Five sheet-metal knuckles in a row, 70.7 mm long in all with a 3 mm bore and 6 mm outside diameter, join the swinging guard of a rope cutter to its fixed leaf, and this pin is their axle. It carries the guard's weight and the shaking of hammer blows, must let the guard turn freely by hand, and must not work its way out at either end. The tool lives outdoors in rain and salt, one fitter assembles it with hand tools, and 1,500 pins are needed a year.

A light hinge that is never taken apart needs no screw or clip. The pin is a length of 2.7 mm wire in C10C, a soft cold-heading steel, cut to length and zinc plated.

In the 3 mm bore it has 0.3 mm of play, which leaves the guard free to turn even when the curls are slightly uneven. Once it is through all five knuckles, both ends are upset with a hammer into heads 4 mm across and 1 mm high. Each head overlaps the bore by 0.5 mm all round, so the pin cannot creep out under the blows, and stays inside the 6 mm outline of the knuckles. A hardened wire would split when upset.

The part in FreeCAD (millimetres):

```python
"""Hinge pin."""

import math

import FreeCAD as App
import Part
from FreeCAD import Vector

GUARD_D = 106
HINGE_Y = -39.5
WIRE_D = 2.7
HEAD_D, HEAD_H = 4, 1  # staked ends of the hinge pin
HINGE_L = 2 * math.sqrt((GUARD_D / 2) ** 2 - HINGE_Y**2)  # the end knuckles are cut square

wire = Part.makeCylinder(WIRE_D / 2, HINGE_L, Vector(0, 0, -HINGE_L / 2))
top_head = Part.makeCylinder(HEAD_D / 2, HEAD_H, Vector(0, 0, HINGE_L / 2))
bottom_head = Part.makeCylinder(HEAD_D / 2, HEAD_H, Vector(0, 0, -HINGE_L / 2 - HEAD_H))
pin = wire.multiFuse([top_head, bottom_head]).removeSplitter()

result = pin
Part.show(result)
```
